Between a motor's shaft and its encoder sits a claw coupling, and this is the middle piece in it. The encoder must follow without backlash, and a fitter pushes it on blind.

- Two equal hubs, 16 mm across, face each other 10.5 mm apart. Tolerances can bring them 0.9 mm closer.
- Each has three claws, 9.5 mm long, on a 9 mm inner circle. In mesh, six gaps of 2 mm stay between neighbouring claws.
- The claws end in ridges with 45 degree slopes and a 0.3 mm land.
- From any starting angle, pushing must turn the encoder's shaft into mesh. The encoder bears 20 N along its shaft.
- Torque: only the encoder's own drag and inertia.
- Air at about 100 °C, 6000 rpm.
- 20,000 a year.

No backlash means a squeezed fit, yet the push must stay well under 20 N. So only a small part of each arm is squeezed.

The spider is moulded in TPU, of a grade for the heat. Six arms fill the six gaps. Each is crowned: 2.16 mm thick in the middle of its length and 1.46 mm at its ends. In a 2 mm gap, only the crown is pressed, by 0.08 mm a side, over a flank 2.2 mm high. I estimate 10 N to push the encoder on, still to be tested.

Above and below, the arms run out in 45 degree ridges with a 0.3 mm land. They meet the claws' ridges and slide off to one side, which turns the shaft into mesh. But not from every angle: within about 4 degrees of point on point, the lands of the two hubs' claws stand flat on each other and hold the encoder 8.5 mm off. That is about one start in 16, and no change to the spider cures it. So I ask the hubs' designer to tip the claws' lands by 20 degrees, all the same way round: each then falls 0.11 mm across its 0.3 mm. As the hubs are equal, lands that meet lie parallel and slide off each other, since steel on steel, at a friction of 0.2, holds only up to 11 degrees. The spider stays as it is. The lands' upper edges must point at the shaft's axis: parallel to the claw's middle, as they run now, two of them would cross and stand on each other over a wider angle. With these edges rounded by 0.1 mm at most, the claws can then stand only edge on edge, within about 0.5 degrees. That still is about one start in 120. The assembly instructions must say what to do then: don't push harder, but draw the encoder back, turn the motor's shaft by a sixth of a turn and push again.

A boss 8.6 mm across fits inside the claws and keeps the arms midway. It is 9.5 mm long, so 0.1 mm is still free when the hubs stand 0.9 mm closer. The piece is the same both ways up, and the mould parts at half its height.

The model, in FreeCAD:

```python
"""Coupling spider. Only the crown of each arm is squeezed between the claws: no backlash, and about 10 N to push the module on. The boss keeps the arms midway."""

import FreeCAD as App
import Part
from FreeCAD import Vector

POLES = 6
CLAWS = POLES // 2  # one a pole pair, so the commutation angle is the same however the encoder module is pushed on
COUPLING_D = 16
CLAW_L = 9.5
CLAW_BORE = 9
RIDGE_W = 0.3
SPIDER_ARM, SPIDER_SQUEEZE, SPIDER_CROWN, SPIDER_FLANK, SPIDER_LEAD = 2, 0.08, 0.35, 2.2, 0.5


def spun(points):
    """A solid of revolution through (r, z)."""
    half = Part.makePolygon([Vector(r, 0, z) for r, z in points + points[:1]])
    return Part.Face(half).revolve(Vector(0, 0, 0), Vector(0, 0, 1), 360)


def ridge(height):
    """A roof along +x with 45 degree slopes, from z = 0 both up and down to its narrow tops."""
    r = RIDGE_W / 2
    w = r + height
    points = [(-w, 0), (-r, -height), (r, -height), (w, 0), (r, height), (-r, height), (-w, 0)]
    roof = Part.makePolygon([Vector(0, y, z) for y, z in points])
    return Part.Face(roof).extrude(Vector(COUPLING_D, 0, 0))


inner, outer, arm = CLAW_BORE / 2 - 0.2, COUPLING_D / 2 - 0.2, SPIDER_ARM / 2 + SPIDER_SQUEEZE
waist, top = arm - SPIDER_CROWN, SPIDER_FLANK / 2 + arm - RIDGE_W / 2

crowns = [
    Part.Arc(
        Vector(inner, side * waist, -top),
        Vector((inner + outer) / 2, side * arm, -top),
        Vector(outer, side * waist, -top),
    ).toShape()
    for side in (1, -1)
]
end = Part.makeLine(Vector(outer, waist, -top), Vector(outer, -waist, -top))
root = Part.makePolygon([
    Vector(inner, -waist, -top),
    Vector(inner - 1, -waist, -top),
    Vector(inner - 1, waist, -top),
    Vector(inner, waist, -top),
])
outline = Part.Wire([crowns[0], end, crowns[1]] + root.Edges)
one = Part.Face(outline).extrude(Vector(0, 0, 2 * top)).common(ridge(top))
arms = [one.rotated(Vector(0, 0, 0), Vector(0, 0, 1), i * 180 / CLAWS) for i in range(2 * CLAWS)]

boss = spun([
    (2, 0),
    (2.1, -CLAW_L / 2),
    (inner - 0.1 - SPIDER_LEAD, -CLAW_L / 2),
    (inner - 0.1, SPIDER_LEAD - CLAW_L / 2),
    (inner, 0),
    (inner - 0.1, CLAW_L / 2 - SPIDER_LEAD),
    (inner - 0.1 - SPIDER_LEAD, CLAW_L / 2),
    (2.1, CLAW_L / 2),
])
spider = boss.multiFuse(arms).removeSplitter()

result = spider
Part.show(result)
```
